A satellite's test stand has two flat aluminium 5052 rings, one above the other, with a thin slotted drum between them. This part props the rings against each other near their outer rim. Measured from the common axis, the drum's outside is at 372 mm radius and the rings end at 388 mm; their facing sides are 69 mm apart. There are four places, at 69° and every 90° from there. The stand carries 300 kg and goes into a vacuum chamber. One stand a year is built.

Between drum and rim there are 16 mm. A round bar of 12 mm, centred at 380 mm radius, leaves 2 mm on either side, so it neither touches the thin drum nor stands out past the rim.

Strength is no issue. If the drum carried nothing, each of the four would take 300 × 9.81 / 4 = 736 N on 113 mm², which is 6.5 MPa.

The bar is of aluminium 5052, like the rings, and is welded to both. The same alloy welds without trouble, and no screw traps air in the chamber. It is sawn square to 69 mm, the distance between the rings, and needs no other work. A round section has no preferred side, so it can be set in any way round.

The model, in CadQuery:

```python
"""Drum stay, drawn about its own axis, which stands 380 mm from the rings' common one; z = 0 is the lower ring's upper face."""

import cadquery as cq

DRUM_H = 69
STAY_D = 12

result = cq.Workplane("XY").circle(STAY_D / 2).extrude(DRUM_H)
```
